- One of two conductors that feed a 48 V, 1,500 W heater inside a vacuum chamber.
- Datum: top of its 4 mm feedthrough pin; x right, y back, z up.
- It ends under the heater's 2.4 mm tail at (46, 62, 66.3), pointing upward.
- At each end a barrel clamp of 4.1 mm bore grips 10 mm of it with a set screw.
- The other conductor rises from (12, 0, 0) to a tail at x = 81, y = 62.
- A radiation baffle lies below the path, its top at z = −9. The heater's carrier plate is above, at z = 86.8.
- Current: 1,500 / 48 = 31 A.
- Vacuum, heated by radiation from a platen at up to 900 °C. The feedthrough mustn't be strained when parts expand.
- Ten needed each year.

The pin and the heater's tail stand on different axes, 77 mm apart, in a hot vacuum where ordinary insulation would give off gas. A bare rod that keeps its own shape needs none. I bend it from 4 mm nickel 200, which stays firm under the set screws at heat that would soften copper.

The section is 12.6 mm², so 31 A gives 2.5 A/mm². Over 137 mm of rod the resistance is about 1 mΩ cold, a loss of 31² × 0.001 = 1 W.

The rod rises 28 mm, runs level and straight to a point under the tail, then rises again. This crank also flexes when the rod grows, so less of the push reaches the feedthrough. The two conductors start 12 mm apart and spread to 35 mm, so their paths don't cross. The bends have an 8 mm radius, which leaves 20 mm straight at the pin and 30 mm at the tail; each clamp needs 10.

CAD program (build123d, mm):

```python
"""Inner heater rod. Bare and stiff, from a feedthrough pin to a tail; its crank takes up the expansion.
The origin is on the chamber's axis at the bench's level; the brief's datum, the pin's top, is at (-32, -62, 372)."""

from build123d import *

CUT = Mode.SUBTRACT
DECK_Z = 336
FEEDTHROUGHS = ((-26, -62), (26, -62))
PLATEN_Z = 510
PLATEN_T = 8
HEATER_T = 10
COVER_T = 2
HEATER_PLAY = 0.2
COIL_D, COIL_IN, COIL_PITCH, COIL_TURNS = 3, 14, 7, 5
HEATER_Z = PLATEN_Z - PLATEN_T - HEATER_PLAY - COVER_T - HEATER_T
TAIL_L = 60
PIN_R = 6
PIN_TOP = 36
ROD_D = 4
ROD_BEND = 8
ROD_RISE = 28
TAILS = [(COIL_IN, 0), (COIL_IN + COIL_TURNS * COIL_PITCH, 0)]
ELEMENT_Z, ROD_Z = HEATER_Z + HEATER_T - COIL_D / 2, DECK_Z + PIN_TOP
POWER_PINS = [(FEEDTHROUGHS[0][0] + side * PIN_R, FEEDTHROUGHS[0][1]) for side in (-1, 1)]
ROD_WAYS = [[(*pin, ROD_Z), (*pin, ROD_Z + ROD_RISE), (*tail, ROD_Z + ROD_RISE), (*tail, ELEMENT_Z - TAIL_L)] for pin, tail in zip(POWER_PINS, TAILS)]
tail = 0
corners = ROD_WAYS[tail]
d = ROD_D
wall = 0
radius = ROD_BEND

with BuildPart() as piece:
    with BuildLine() as path:
        FilletPolyline(corners, radius=radius)
    with BuildSketch(Plane(corners[0], z_dir=Vector(corners[1]) - Vector(corners[0]))):
        Circle(d / 2)
        if wall:
            Circle(d / 2 - wall, mode=CUT)
    sweep(path=path.wire())

result = piece.part
```
